An angle encoder sits in the middle of a robot's shoulder joint. Its hub turns with the arm. Your part covers it and keeps its case from turning. Datum: a milled ring on the arm, 262 to 286 mm across, facing outward.

The encoder case's outer face lies 65 mm out from the ring. It is 110 mm across, with a 44 mm bore and four M5 threads on 68. A fixed 8 mm steel bracket, its inner face also 65 mm out, reaches the rim with two M8 screws, 36 apart on a line 143 mm from the axis. A face seal, 264 × 276 and 5 mm high when free, is glued to your part and runs on the ring squeezed to 4 mm. Outside the ring turns a circle of screw heads: from 148 mm radius outward, up to 13 mm above the ring. The encoder's thin lead must get out through a grommet for a 12 mm hole. Coolant splashes it; loads are slight. 300 a year.

The cap carries almost nothing, so a thin aluminium bowl will do. A356 sand-cast gives the bowl, its lug and its pad in one piece, with walls of about 6 mm that thicken to 18 at the widest place.

The bowl is 69 mm deep and widens from 122 to 150 mm radius. It then steps in to a rim of 138, which passes 10 mm inside the turning screw heads. The wide part ends 18 mm above the ring, 5 mm clear of the heads. The rim stops 4 mm short of the ring, which squeezes the seal by 1 mm.

An 84 mm pad inside takes the encoder, and a pilot 3 mm high in its 44 mm bore centres the cap before the screws go in.

The lug's face is set 8 mm below the outer face, so the bracket lies flush. Its M8 threads are 20 mm deep. The 12 mm lead hole goes square through the cone, 25° from the lug.

The model, in CadQuery:

```python
"""Shoulder cap. Its outer face is z = 0, and z runs inward to the arm, whose milled ring lies at z = 73; the lug is on +x."""

import math
import cadquery as cq

PITCH = 1.25
CLEAR = 5.5
EDGE = 0.5
SLIP = 0.04

LUG_DROP = 8
CAP_R = 122
CAP_RIM_R = 138
CAP_WALL = 6
CONE_R, CONE_DEPTH, DEPTH, LEAD_ANGLE = 150, 55, 69, -25
CAP_LUG, CAP_LUG_R, CAP_LUG_SCREWS = (110, 157, -32, 32), 127, [(143, -18), (143, 18)]
CAP_LUG_END = CAP_LUG[1] - EDGE  # milled flat where the gate was
CAP_SCREWS_PCD = 68
CAP_PAD = (84, 8)
CAP_PILOT = (44, 3)


def lug_outline(z, wall=0):
    """The lug's outline at z with each side moved in by wall."""
    x0, x1, y0, y1 = CAP_LUG
    sketch = cq.Sketch().rect(x1 - x0 - 2 * wall, y1 - y0 - 2 * wall).vertices().fillet(6)
    return sketch.moved(cq.Location(cq.Vector((x0 + x1) / 2, (y0 + y1) / 2, z)))


def lead_hole(depth=19):
    """Where the encoder's lead leaves the cone"""
    slope = (CONE_R - CAP_R) / CONE_DEPTH
    radius = CAP_R + slope * depth
    c, s = math.cos(math.radians(LEAD_ANGLE)), math.sin(math.radians(LEAD_ANGLE))
    plane = cq.Plane(origin=(radius * c, radius * s, depth), xDir=(-s, c, 0), normal=(c, s, -slope))
    return cq.Workplane(plane).circle(12 / 2).extrude(14, both=True)


def cap_outside():
    body = (
        cq.Workplane("XZ")
        .polyline([(0, 0), (CAP_R, 0), (CONE_R, CONE_DEPTH), (CAP_RIM_R + 0.5, CONE_DEPTH), (CAP_RIM_R, DEPTH), (0, DEPTH)])
        .close()
        .revolve(360, (0, 0, 0), (0, 1, 0))
        .edges("<Z")
        .fillet(3)
    )
    low = LUG_DROP - 3
    draft = (CONE_DEPTH - low) * math.tan(math.radians(1.2))
    lug = cq.Workplane("XY").placeSketch(lug_outline(low, draft), lug_outline(CONE_DEPTH)).loft(ruled=True)
    return body.union(lug)


def cap_room():
    knee = CONE_DEPTH * (CAP_RIM_R - CAP_R) / (CONE_R - CAP_R)
    pad, pilot, top = CAP_PAD[1], (CAP_PILOT[0] - SLIP) / 2, CAP_PAD[1] + CAP_PILOT[1]
    return (
        cq.Workplane("XZ")
        .polyline([(0, top), (pilot - EDGE, top), (pilot, top - EDGE), (pilot, pad), (CAP_PAD[0] / 2, pad), (CAP_PAD[0] / 2, CAP_WALL),
                   (CAP_R - 8, CAP_WALL), (CAP_R - 4, CAP_WALL + 4), (CAP_RIM_R - CAP_WALL - 1, knee), (CAP_RIM_R - CAP_WALL, DEPTH), (0, DEPTH)])
        .close()
        .revolve(360, (0, 0, 0), (0, 1, 0))
    )


lug_face = cq.Workplane("XY").circle(3 * CAP_R / 2).circle(CAP_LUG_R).extrude(LUG_DROP)
lug_end = cq.Workplane("XY").box(1, 80, DEPTH, centered=(False, True, False)).translate((CAP_LUG_END, 0, 0))

encoder_holes = cq.Workplane("XY").polarArray(CAP_SCREWS_PCD / 2, 45, 360, 4).circle(CLEAR / 2).extrude(CAP_PAD[1] + 1)

# M8 taps, 20 deep, with the drill running three pitches further
lug_holes = (
    cq.Workplane("XY", origin=(0, 0, LUG_DROP))
    .pushPoints(CAP_LUG_SCREWS)
    .circle(8 / 2)
    .extrude(20)
)
lug_drills = (
    cq.Workplane("XY", origin=(0, 0, LUG_DROP))
    .pushPoints(CAP_LUG_SCREWS)
    .circle((8 - PITCH) / 2)
    .extrude(20 + 3 * PITCH)
)

result = (
    cap_outside()
    .cut(cap_room())
    .cut(lug_face)
    .cut(lug_end)
    .cut(encoder_holes)
    .cut(lug_holes)
    .cut(lug_drills)
    .cut(lead_hole())
)
```
